- Centres a small lens over one LED emitter and carries it; a stage light has 54, so 1,080,000 are needed a year.
- Datum: the circuit board's face and the emitter's axis.
- Emitter: round body, 8 mm across and 2.5 mm high. Three leads leave each of two opposite sides, 1 mm wide at a 1.7 mm pitch, up to 1.2 mm high.
- Lens: widens from 8.4 mm across at height 2.7 to 14.4 at 7 and 18.6 at 11.4. Its 20 mm rim must rest at height 12.4.
- A foam sheet presses the lens down with a few newtons.
- The next holder's axis is 21.5 mm away; a metal pillar comes within 12 mm of this axis.
- About 80 °C; dropped in place by hand.

Over a million a year, placed by hand, asks for a moulding that finds its own position. The holder is a white polycarbonate funnel with no undercuts, and polycarbonate stands the 80 °C.

An 8.1 mm bore fits round the emitter's body, with a 0.5 mm lead-in at the bottom so that it drops on. Two notches, 5.4 mm wide and 1.5 mm high, straddle the leads. They clear them by at least 0.4 mm at the sides and 0.3 mm above, so the plastic never presses on a solder joint. They also set which way the holder sits.

The mouth is 18.8 mm wide, 0.1 mm clear all round of the lens. Its edge at 12.4 mm carries the rim, and the foam's push goes down the wall to the board.

Most of the wall is 1.1 to 1.5 mm thick, for even cooling. The outside is 21 mm, which leaves about 0.5 mm to the next holder.

The model, in FreeCAD:

```python
"""Lens holder. Its bore centres on the emitter's body and two notches straddle the leads; its mouth centres the lens and carries it by the rim"""

import math

import FreeCAD as App
import Part
from FreeCAD import Vector

EMITTER_D = 8
EMITTER_H = 2.5
LEAD_PITCH = 1.7
LEAD_H = 1.2
LENS_SEAT = 12.4
LENS_LAND_D = 18.6
HOLDER_D = 21
LEAD_IN = 0.5


def holder_cone():
    bore, mouth = EMITTER_D / 2 + 0.05, LENS_LAND_D / 2 + 0.1
    points = [
        Vector(bore + 0.3, 0, 0),
        Vector(5.4, 0, 0),
        Vector(5.5, 0, 1.2),
        Vector(HOLDER_D / 2, 0, 9.6),
        Vector(HOLDER_D / 2, 0, LENS_SEAT),
        Vector(mouth, 0, LENS_SEAT),
        Vector(mouth - 0.05, 0, 10),
        Vector(4.8, 0, EMITTER_H + 0.1),
        Vector(bore, 0, EMITTER_H),
        Vector(bore, 0, LEAD_IN),
    ]
    profile = Part.Face(Part.makePolygon(points + points[:1]))
    return profile.revolve(Vector(0, 0, 0), Vector(0, 0, 1), 360)


notch_w, notch_h = 3 * LEAD_PITCH + 0.3, LEAD_H + 0.3
notch_top = notch_w - 2 * notch_h / math.tan(math.radians(85))

notch_points = [
    Vector(-HOLDER_D, -notch_w / 2, 0),
    Vector(-HOLDER_D, notch_w / 2, 0),
    Vector(-HOLDER_D, notch_top / 2, notch_h),
    Vector(-HOLDER_D, -notch_top / 2, notch_h),
]
notch_profile = Part.Face(Part.makePolygon(notch_points + notch_points[:1]))
notches = notch_profile.extrude(Vector(2 * HOLDER_D, 0, 0))

holder = holder_cone().cut(notches)

result = holder
Part.show(result)
```
